Needed: the load-bearing core of a prosthetic thumb, for left and right hands, 1,200 a year in all. The origin is the thumb's pivot, and x points to the tip.
- A sleeve, 7.04 mm outside, is pressed in at the pivot. It is the thumb's only support, and is tilted with about 1.8 N m in a full pinch.
- A link pin with a 5 mm shank sits at (−12.6, 0). It enters from the link's side, and its hollow end is flared on the far side.
- The tip must meet the index fingertip at about (57, −2), and leave room on that side for an object in the hand.
- Frame plate and link leave 4.3 mm for its thickness.
- Load at the tip: 80 N in a full pinch, 160 N when the hand is forced open.
- A soft cover is bonded on later.

The thumb is a flat lever, so it is laser-cut from 3 mm sheet of 7075-T6, light and strong. The bar rises from the pivot to a knee and comes down again to the tip, which leaves the hollow for an object.

At that bend the bar is about 6 mm high. With 160 N and a 20 mm lever it sees 3,200 / (3 × 6²/6) = 178 MPa in its plane.

The weakest section is through the pivot's hole, which leaves 1.8 mm of metal on the index finger's side and 4.3 mm on the other. Here the lever is 57 mm, and 9,120 N mm on a section modulus of 67 mm³ gives 136 MPa at the hole's edge. The brass sleeve, bored to 5 mm and pressed in with 0.04 mm, adds about 210 MPa of hoop tension. Together that is about 350 MPa along the edge. With the sleeve's pressure of about 84 MPa across it, the equivalent stress is about 395 MPa, against a yield of about 470 MPa: a margin of about 1.2.

The sleeve's tilt, which doubles to 3.6 N m at 160 N, loads the same edge and is not in this sum. Whether the bar holds is therefore still open: a first bar, with its sleeve and link, must take 160 N at the tip, and the sleeve must stay tight.

The pivot's hole is reamed to 7 mm, because the press fit alone keeps the thumb square. The pin's hole is countersunk to 5.6 mm, so that the flared lip ends flush. Both faces have this countersink, which makes one bar fit either hand.

The model, in build123d:

```python
"""Thumb bar. Countersunk on both faces, so that it serves either hand."""

from build123d import *

def half_section(*corners):
    """(radius, z) points of a turned piece, from corners (diameter, z) or (diameter, z, chamfer)."""
    spots, points = [Vector(c[0] / 2, c[1]) for c in corners], []
    for i, (corner, spot) in enumerate(zip(corners, spots)):
        sides = [spots[i - 1], spots[(i + 1) % len(spots)]]
        points += [spot + (side - spot).normalized() * corner[2] for side in sides] if corner[2:] else [spot]
    return [(p.X, p.Y) for p in points]


THUMB_TAIL = 12.6
BAR_T = 3
THUMB_JOINTS = [((41.9, 10.1), (38.5, 4), 11), ((59.5, -1.8), (54, -3), 10)]
ROOT_R = 5.5
THUMB_HEEL, THUMB_BROW, TAIL_R = (3.6, 8.9), (8.3, -3.4), 5
SLEEVE_SEAT = 7
TAIL_SEAT = 5
TAIL_SINK = 5.6


def turned(section):
    with BuildPart() as part:
        with BuildSketch(Plane.XZ):
            Polygon(*section, align=None)
        revolve(axis=Axis.Z)
    return part.part


def countersunk_hole(hole, mouth, depth):
    """Down from z = 0."""
    return turned(half_section((0, 0), (mouth, 0), (hole, (hole - mouth) / 2), (hole, -depth), (0, -depth)))


def cut(part, *tools):
    with BuildPart() as piece:
        add(part)
        for tool in tools:
            add(tool, mode=Mode.SUBTRACT)
    return piece.part


def thumb_sketch():
    (knee, crook, _), (nail, pad, _) = THUMB_JOINTS
    with BuildSketch() as bar:
        with BuildLine():
            Polyline((-THUMB_TAIL, -TAIL_R), (0, -ROOT_R), THUMB_BROW, crook, pad, nail, knee, THUMB_HEEL, (-THUMB_TAIL, TAIL_R))
            ThreePointArc((-THUMB_TAIL, TAIL_R), (-THUMB_TAIL - TAIL_R, 0), (-THUMB_TAIL, -TAIL_R))
        make_face()
    return bar.sketch


THUMB_HOLES = [((0, 0), SLEEVE_SEAT), ((-THUMB_TAIL, 0), TAIL_SEAT)]


def bar(outline, holes, thick=BAR_T):
    with BuildPart() as part:
        with BuildSketch():
            add(outline)
            for spot, d in holes:
                with Locations(spot):
                    Circle(d / 2, mode=Mode.SUBTRACT)
        extrude(amount=thick / 2, both=True)
    return part.part


sink = Pos(0, 0, BAR_T / 2) * countersunk_hole(TAIL_SEAT, TAIL_SINK, BAR_T / 2)

result = cut(bar(thumb_sketch(), THUMB_HOLES), *[Pos(-THUMB_TAIL, 0) * Rot(a, 0, 0) * sink for a in (0, 180)])
```
